We need a lever that swings a toy's leg ±12° and lets the leg slip when a child forces it. Three go into each toy: 180,000 a year.

Datum: the pivot axis, X toward the drive rod's joint, Z outward from the toy's mid-plane, in mm.

Pivot: a fixed stub 5 across, from a wall at Z 18.6 to Z 27.5, where a screw's 7 mm head closes it.
Rod: its eye has a 5.2 bore, is centred at X 14.5 and lies between Z 18.9 and 24.1.
Leg: its coupler shows two jaws, centred on +Y and -Y, each spanning 64° between radii 6.4 and 9, from Z 24.4 to a flange at Z 27.7. Each has a V groove in the middle of its outer face, 45° flanks, bottom at radius 7.85. Stops hold a forced leg within 15° either way of mid-swing.

Walking needs up to 0.073 N·m. The leg should slip at about 0.27 N·m and catch again by itself. It stays connected for years, so the grip must not fade.

One moulding can be lever, bearing and spring if it is acetal, which is springy and slides well. Injection moulding suits 180,000 a year.

From a crossbar beyond the jaws, two arms run back beside them. Each carries a nose with 45° flanks that lies in a groove. The arms are straight and unloaded in that position, so they cannot creep and lose their grip. To slip, each nose rides out by 1 mm. Over a free length of 12.5 mm, an even beam of 2.9 mm would strain by 3 × 2.9 × 1/(2 × 12.5²) = 2.8 %. The arms taper to 1.2 mm at the tip, which spreads the bending and lowers that peak. The release torque still has to be measured.

A 5 mm spine passes between the jaws to the hub. The hub is 8.6 mm across with a 5.25 mm bore, and runs almost the full length of the stub, so the lever does not tilt. The rod's pin is moulded on, 5 mm across, and cored to keep its wall even.

The model, in CadQuery:

```python
"""Leg lever."""

import math
import cadquery as cq

DRAFT = 0.6
PLAY = 0.1
RUN = 0.25
LEVER = 14.5
LEVER_PIN_D = 5
LEVER_END = 4.3
ROD_Z = {"fore": 18.9, "hind": 21.4}
LEVER_Z = 24.3
LEVER_TOP = 27.4
STUB_D = 5
STUB_TOP = LEVER_TOP + PLAY
HUB_D = 8.6
JAW_OUT = 9
ARM_L = 12.5
ARM_T = 3.2
ARM_TIP = 1.2
NOSE_DEEP, NOSE_FLANK = 1, 45  # the groove is wide enough to catch a leg that lies at its stop
CASE_IN, CASE_WALL = 17, 1.6
CASE_OUT = CASE_IN + CASE_WALL


def post(at, d, z0, z1, draft=DRAFT):
    """A round post or hole along Z: d across at z0, growing by its draft toward z1."""
    x, y = at
    long = abs(z1 - z0)
    grow = long * math.tan(math.radians(draft))
    return cq.Workplane(obj=cq.Solid.makeCone(d / 2, d / 2 + grow, long, cq.Vector(x, y, z0), cq.Vector(0, 0, z1 - z0)))


def nose(grow):
    """The nose of the spring arm on +Y, or, grown, the groove that it lies in."""
    tip, root, lean = JAW_OUT - NOSE_DEEP, JAW_OUT + 0.5, math.tan(math.radians(NOSE_FLANK))
    return [(s * (0.5 + (y - tip) * lean), y) for s, y in ((1, tip - grow), (1, root), (-1, root), (-1, tip - grow))]


inner, outer, hub = JAW_OUT + 0.2, JAW_OUT + 0.2 + ARM_T, CASE_OUT + 0.15
thick = LEVER_TOP - LEVER_Z
plan = cq.Workplane("XY", origin=(0, 0, LEVER_Z))

side = [(0, 2.5), (ARM_L, 2.5), (ARM_L, inner), (-2.2, inner), (-2.2, inner + ARM_TIP), (ARM_L + 3, outer), (LEVER + LEVER_END - 1, 2)]
arms = (
    plan.polyline([(x, -y) for x, y in side] + side[::-1]).close().extrude(thick)
    .edges("|Z").filter(lambda e: e.Center().x > ARM_L - 1 and abs(e.Center().y) > JAW_OUT).fillet(1)
)
end = plan.center(LEVER, 0).circle(LEVER_END).extrude(thick)
catch = plan.polyline(nose(0)).close().extrude(thick)
pin = (
    plan.center(LEVER, 0).circle(LEVER_PIN_D / 2).extrude(CASE_OUT + 0.4 - LEVER_Z)
    .faces("<Z").edges().chamfer(0.4)
)

result = (
    arms.union(end)
    .union(catch)
    .union(catch.mirror("XZ"))
    .union(pin)
    .union(post((0, 0), HUB_D, hub, LEVER_TOP))
    .cut(post((0, 0), STUB_D + RUN, STUB_TOP, hub - 1))
    .cut(post((0, 0), STUB_D + RUN, hub + 0.5, hub - 0.1, 45))
    .cut(post((LEVER, 0), 2, ROD_Z["hind"], LEVER_TOP))
)
```
